- After winding, closes a stator slot toward the bore and parts its two coils, which belong to different phases (460 V).
- Datum: motor axis and the slot's centre line.
- Paper lips on the tooth tips: they slope at 30°, from 1.2 mm beside the centre line at radius 27.7 to 3.3 mm at radius 29.
- Coils: facing sides 1.9 mm apart from radius 29.8 outward; their inner faces lie at radius 29.4, 2.2 mm beside the centre line.
- Slot floor: paper at radius 44.7. Paper edges near the floor leave 1.35 mm between them.
- Iron 152.25 mm long; near the bore, casting resin reaches 9.2 mm past each end.
- Slides in from one end, 60,000 a year, up to 155 °C.

One constant section over a long length is an extrusion cut to size. PPSU insulates, is tough enough to be pushed down a tight slot, and stands the temperature.

Two jobs give a T. The foot is 4.4 mm wide, and its underside slopes like the paper lips, so it laps both and shuts the mouth. Its top at radius 29.2 stays just under the coils.

The blade is 1 mm thick. That leaves nearly half a millimetre on each side for resin, and it passes between the paper edges at the floor. It ends at radius 44.5, 0.2 mm short of the floor, so that it can't jam.

I make it 170.65 mm long, as far as the resin goes near the bore. The coils still face each other beyond the iron, and a wedge that stopped there would leave the phases parted by resin alone.

The part in CadQuery (millimetres):

```python
"""Slot wedge."""

import cadquery as cq

SHEET_T = 0.35
SHEETS = 435
STACK_L = SHEETS * SHEET_T
WEDGE_FOOT, WEDGE_T, WEDGE_END = [(1.2, 27.8), (2.2, 28.4), (2.2, 29.2)], 1, 44.5
CARRIER_T = 1
TROUGH_H = 10.2
RESIN_LOW = TROUGH_H - CARRIER_T


def both_sides(half):
    """The corners of a right half, followed by their mirror images."""
    return [*half, *[(-x, y) for x, y in reversed(half)]]


WEDGE_L = STACK_L + 2 * RESIN_LOW


def make_slot_wedge():
    """Its foot laps the lips of two slot liners and shuts the slot; its blade parts the two phases."""
    return (
        cq.Workplane("XY")
        .workplane(offset=-WEDGE_L / 2)
        .polyline(both_sides([*WEDGE_FOOT, (WEDGE_T / 2, WEDGE_FOOT[-1][1]), (WEDGE_T / 2, WEDGE_END)]))
        .close()
        .extrude(WEDGE_L)
        # the foot's corners
        .edges("|Z")
        .filter(lambda e: abs(e.Center().x) > WEDGE_T)
        .fillet(0.3)
        # the blade's root and tip
        .edges("|Z")
        .filter(lambda e: abs(abs(e.Center().x) - WEDGE_T / 2) < 0.01)
        .fillet(0.4)
    )


result = make_slot_wedge()
```
